- Job: spread the pull of twelve screws on the face of an aluminium output flange in a robot joint.
- Datum: the flange's axis and its outer face.
- Screws: M4, class 12.9, heads Ø7, on a 57 mm circle every 30°, first at 0°. Each pulls 6.3 kN.
- The flange also has four radial slots, 6 long and 5.1 wide, on the same circle at 45°, 135°, 225° and 315°. Loose-fitting dowels stand in them, ending 1 mm below the face; they must not be able to come out.
- Room: a cable bush fills the middle to Ø20, and a clip starts at radius 37.8.
- Flange alloy yields at about 275 MPa.
- Dry, inside a closed joint.
- 3,000 a year.

A bare Ø7 head over a 4.5 mm hole bears on 22.6 mm², and 6,300 N on that is 279 MPa: the aluminium would yield and the screws lose their grip. A plate 1 mm thick spreads the load at about 45° to Ø9, or 47.7 mm², which brings it down to 132 MPa.

I make it one ring instead of twelve washers. It goes on in one move, and it covers the four slots, so the dowels are captive. The slots span radii 25.5 to 31.5; the ring runs from 24 to 33 (Ø48 to Ø66) and clears both bush and clip. Twelve 4.5 mm holes match the flange.

Stainless 304 sheet hardens where the heads press on it, and needs no coating. The shape is flat, so it is laser cut without a tool, and tumbled to take the burr off the faces that bear.

The part in CadQuery (millimetres):

```python
"""Load ring. Spreads the pull of the large output flanges' screws on the aluminium: class 12.9 at 4.5 N m, 6.3 kN each.
They grip 240 to 320 N m, more than the 225 of a stop without power; the dowels take what goes beyond."""

import cadquery as cq

CLEAR = {2: 2.4, 3: 3.4, 4: 4.5, 5: 5.5, 6: 6.6, 8: 9}
OUTPUT_PCD = 57
SCREW = 4
LOAD_RING = 1
GEAR_SCREWS = 12
LOAD_RING_W = 9

washer = (
    cq.Workplane("XY")
    .circle((OUTPUT_PCD + LOAD_RING_W) / 2)
    .circle((OUTPUT_PCD - LOAD_RING_W) / 2)
    .polarArray(OUTPUT_PCD / 2, 0, 360, GEAR_SCREWS)
    .circle(CLEAR[SCREW] / 2)
    .extrude(LOAD_RING)
)

result = washer
```
